Spray tank for a crop-spraying drone, dropped in from above and lifted out daily. Datum: the ground under the rotors' centre; x to the tail, y to the right, z up.

- Working fill 16 L, with headroom; its weight near x = 0.
- It rests on rubber pads on two side beams, 25 mm wide, at y = ±119.5. The pads' tops are at z = 377 at x = 0 and rise 10° to the tail.
- Below the beams' tops, slanted frame faces stand at |x| + |y| = 192 in front and 188 behind, and must locate it.
- Room: x from −140 to 117 and y to ±165 above the beams; floor no lower than z = 92. The canopy cuts off the front corners of this room: its edge runs from x = −140 at y = ±106 to x = −116 at y = ±137, and then almost straight outward. Ahead of x = −95 the frame's top is level, at z = 356.
- A catch under each beam, 24 mm wide at x = −38, reaches in to y = ±83, its underside 48.5 mm square below the pads' tops.
- The cap grips four lugs of 49 mm radius, 13 mm below the rim of a 90 mm neck.
- The outlet fitting has a 36 mm flange and a 24 mm pilot; a level switch needs a 12 mm hole.
- Pesticides, sun. 8,400 a year.

A closed vessel that resists pesticides and knocks, at this volume, means blow-moulded HDPE, here with a nominal 2.5 mm wall. Sun embrittles plain HDPE, and the wetting agents in pesticides can crack it under stress, so the grade must be UV-stabilised and resistant to stress cracking.

The frame shapes it. A belly 200 mm wide hangs between the beams, and shoulders 314 mm wide spread above them and sit on the pads. Chamfers on the belly's corners stand about 1.4 mm off the slanted frame faces, so the tank drops in easily yet cannot wander. A groove in each flank takes the catch, with 1 mm of play. It holds about 18 L, which leaves headroom.

The floor slopes toward its flat middle, where the outlet is. The mould parts through the neck, at x = 5, and the outlet's flange stays 12 mm clear of the pinched seam, on sound wall. Between neck and floor the parting must step. The shoulders' underside falls 16 mm from x = 5 to x = −87 and would lock the nose half, so the tail half forms it. The panels sunk in the belly's flanks run back to x = 66 and would lock the tail half, so the nose half forms them. The level switch sits in the front slope, within the tank's outline, so it passes the frame.

The main outside edges are rounded to 11 mm, since plastic stretches thinnest into corners. The shoulder corners remain the place to measure. The lip of each groove's ledge, on which the catch bears, is rounded to 3 mm, since over a sharp one the wall would be thin there too. Of the 8 mm by which the catch overlaps the ledge, 5 mm stay flat.

The part in CadQuery (millimetres):

```python
"""Tank."""

import math
import cadquery as cq

FRONT = -1
REAR = 1
ARM_Z = {FRONT: 328, REAR: 378}
BEAM_H = 40
BEAM_SLOPE = 10
BEAM_Z = (ARM_Z[FRONT] + ARM_Z[REAR]) / 2
TANK_WALL, TANK_EDGE, TANK_BLEND, TANK_BACK, NECK_X = 2.5, 11, 5, 116, 5
TANK_SEAT = 4  # rubber between beam and shoulder
SHOULDER_Z = BEAM_Z + (BEAM_H / 2 + TANK_SEAT) / math.cos(math.radians(BEAM_SLOPE))
SHOULDERS = [((0, 1, 0), (0, 157, 0)), ((-1, 0, 0), (-137, 0, 0)), ((1, 0, 0), (TANK_BACK, 0, 0)), ((-1, 0, 40), (NECK_X, 0, 489)), ((1, 0, 20), (NECK_X, 0, 489)),
             ((0, 4, 5), (0, 157, 427)), ((-2, 0, 3), (-137, 0, 462)), ((-6, 5, 0), (-92, 157, 0)), ((-7, 7, 6), (-89, 157, 420)), ((1, 1.2, 0), (72, 157, 0)),
             ((1, 0, 1), (TANK_BACK, 0, 456)), ((0, 0, -1), (0, 0, 362)), ((math.tan(math.radians(BEAM_SLOPE)), 0, -1), (0, 0, SHOULDER_Z))]
BELLY = [((0, 1, 0), (0, 100, 0)), ((-1, 0, 0), (-133, 0, 0)), ((1, 0, 0), (108, 0, 0)), ((0, 0, 1), (0, 0, 430)), ((-1, 1, 0), (-90, 100, 0)), ((1, 1, 0), (86, 100, 0)),
         ((0, 0, -1), (0, 0, 103)), ((0, 1, -3.3), (0, 100, 120)), ((1, 0, -1.5), (108, 0, 164)), ((-1, 0, -3.6), (-133, 0, 127))]
GRIP = [((0, 1, 0.3), (0, 56, 470)), ((0, 0, -1), (0, 0, 459)), ((1, 0, -0.4), (-102, 0, 470))]
PANEL = [((0, -1, 0), (0, 95, 0)), ((0, -1, -1), (0, 100, 236)), ((2, -2, -1), (46, 100, 236)), ((1, -1, 0), (66, 100, 0)), ((0, -1, 1), (0, 100, 335))]
PANEL_STEP = [((0, -1, 0), (0, 91, 0)), ((0, -1, -1), (0, 95, 247)), ((1, -1, 0), (18, 95, 0)), ((0, -1, 1), (0, 95, 334))]
KEEPER_T = 4.3
KEEPER_GAP = 1
KEEPER_PLAY = 0.2
LEDGE_Z = BEAM_Z - (BEAM_H / 2 + KEEPER_PLAY + KEEPER_T + KEEPER_GAP) / math.cos(math.radians(BEAM_SLOPE))
GROOVE = [((0, -1, 0), (0, 80, 0)), ((math.tan(math.radians(BEAM_SLOPE)), 0, -1), (0, 0, LEDGE_Z)), ((1, -0.2, 0), (0, 80, 0)), ((0.03, -0.3, 1), (0, 80, 337))]
LEDGE_R = 3  # at the lip of the groove's ledge, on which the catch bears: plastic stretches thin over a sharp one
NECK_Y, NECK_Z, NECK_LEAN, NECK_D, NECK_H, NECK_ROOT = 73, 489, 11, 90, 30, 40
LUG_R = 49
LUG_SQUARE = 39
LUG_Z = 17
OUTLET_X = -25
OUTLET_Y = 0
OUTLET_Z = 103
UNION_PILOT = 24
LEVEL_FROM, LEVEL_D = 22, 12  # the level switch sits in the sloping floor, this far from its front edge, and lifts out within the tank's outline
UP = cq.Vector(0, 0, 1)
OUT = cq.Vector(1, 0, 0)
SIDE = cq.Vector(0, 1, 0)


def tan(degrees):
    return math.tan(math.radians(degrees))


def sin(degrees):
    return math.sin(math.radians(degrees))


def cos(degrees):
    return math.cos(math.radians(degrees))


def revolved(profile, at=(0, 0, 0), way=UP):
    """(radius, height) points, revolved about an axis."""
    body = cq.Workplane("XZ").polyline(profile).close().revolve(360, (0, 0, 0), (0, 1, 0))
    return cq.Workplane(obj=body.val().moved(cq.Plane(at, normal=way).location))


def beyond(point, normal):
    """Everything on the outer side of a facet."""
    return cq.Workplane(cq.Plane(point, normal=normal)).box(4000, 4000, 4000, centered=(True, True, False))


def grown(body, r):
    """The convex body grown by r, its edges rounded to r."""
    hollow = body.solids().val().shell([], r)
    skin = max(hollow.Shells(), key=lambda shell: shell.Area())
    return cq.Workplane(obj=cq.Solid.makeSolid(skin))


def blended(body, parts, r):
    """The body with the edges along which its parts meet rounded to r."""
    old = cq.Compound.makeCompound([edge for part in parts for edge in part.edges().vals()])
    return (
        body.edges()
        .filter(lambda e: cq.Vertex.makeVertex(*e.positionAt(0.5).toTuple()).distance(old) > 1e-3)
        .fillet(r)
    )


def faceted(facets, by, r):
    """The convex body inside the facets and their mirror images, shrunk by `by`, its edges rounded to r."""
    body = cq.Workplane(origin=(-700, -700, -400)).box(1400, 1400, 1400, centered=False)
    for normal, point in facets:
        for side in (1, -1) if normal[1] else (1,):
            n = cq.Vector(normal[0], normal[1] * side, normal[2]).normalized()
            body = body.cut(beyond(cq.Vector(point[0], point[1] * side, point[2]) - n * (by + r), n))
    return grown(body, r)


def drilled(at, along, d, depth):
    r = d / 2
    return revolved([(0, -0.3), (r, -0.3), (r, depth), (0, depth + r / tan(59))], at, along)


NECK = cq.Plane((NECK_X, NECK_Y, NECK_Z), xDir=OUT, normal=(0, sin(NECK_LEAN), cos(NECK_LEAN)))


def neck_profile(by=0):
    r = NECK_D / 2 - by
    return [(r + 8, -NECK_ROOT), (r + 8, 2.5 - 0.4 * by), (r, 12.5 - 0.4 * by)]


def neck_lugs(by=0):
    """Flat below, where the cap's ledges bear; their sides lie along and across the mould's pull."""
    r, tip, z, side = NECK_D / 2 - by, LUG_R - by, LUG_Z + by, LUG_SQUARE - by
    profile = [(r - 0.5, z - 1.1 * by), (r + 0.7 * by, z), (tip, z), (tip, LUG_Z + 7 - 0.4 * by), (r - 0.5, LUG_Z + 11.5 - 0.4 * by)]
    square = cq.Workplane(NECK).rect(2 * side, 2 * side).extrude(NECK_H)
    return revolved(profile, NECK.origin, NECK.zDir).intersect(square)


def side_pockets(facets, by, r):
    """A pocket in each flank of the tank, open toward the nose; its inside corners are rounded to r."""
    pocket = cq.Workplane(origin=(-200, 70, 200)).box(300, 70, 200, centered=False)
    for normal, point in facets:
        n = cq.Vector(*normal).normalized()
        pocket = pocket.cut(beyond(cq.Vector(*point) - n * r, n))
    return grown(pocket, r + by).mirror("XZ", union=True)


def ledge_lips(by):
    """What is cut from the lip of each groove's ledge to round it, from the nose to just short of the groove's end."""
    along = cq.Plane(cq.Vector(*PANEL_STEP[0][1]) + UP * LEDGE_Z, xDir=SIDE, normal=(cos(BEAM_SLOPE), 0, sin(BEAM_SLOPE)))
    kept = (
        cq.Workplane(along)
        .workplane(offset=-135)
        .center(-LEDGE_R, -LEDGE_R)
        .circle(LEDGE_R - by + 0.02)  # 0.02 proud, so that it crosses both faces cleanly
        .extrude(140)
    )
    lip = (
        cq.Workplane(along)
        .workplane(offset=-130)
        .center(-LEDGE_R, -LEDGE_R)
        .rect(LEDGE_R + 1, LEDGE_R + 1, centered=False)
        .extrude(128)
        .cut(kept)
    )
    return lip.mirror("XZ", union=True)


def tank_body(by=0, neck=NECK_H):
    """Outside of the tank, or the room inside it when shrunk by its wall."""
    belly = faceted(BELLY, by, TANK_EDGE - by)
    for facets, r in ((PANEL, TANK_BLEND), (PANEL_STEP, TANK_BLEND), (GROOVE, 2)):
        belly = belly.cut(side_pockets(facets, by, r))
    belly = belly.cut(ledge_lips(by))

    shoulders = faceted(SHOULDERS, by, TANK_EDGE - by)
    grip = faceted(GRIP, -by, TANK_BLEND + by)
    body = blended(shoulders.cut(grip), (shoulders, grip), TANK_BLEND - by)
    body = blended(body.union(belly), (body, belly), 1 + 0.8 * by)
    spout = revolved([(0, -NECK_ROOT), *neck_profile(by), (NECK_D / 2 - by, neck), (0, neck)], NECK.origin, NECK.zDir)
    body = blended(body.union(spout), (body, spout), 1 + 0.8 * by)
    return body.union(neck_lugs(by))


LEVEL_WAY = cq.Vector(*BELLY[-1][0]).normalized()
LEVEL_AT = cq.Vector(*BELLY[-1][1]) + LEVEL_WAY.cross(SIDE) * LEVEL_FROM

result = (
    tank_body()
    .cut(tank_body(TANK_WALL, NECK_H + 1))
    .cut(drilled((OUTLET_X, OUTLET_Y, OUTLET_Z), UP, UNION_PILOT, TANK_WALL + 2))
    .cut(drilled(LEVEL_AT, LEVEL_WAY * -1, LEVEL_D, TANK_WALL + 2))
)
```
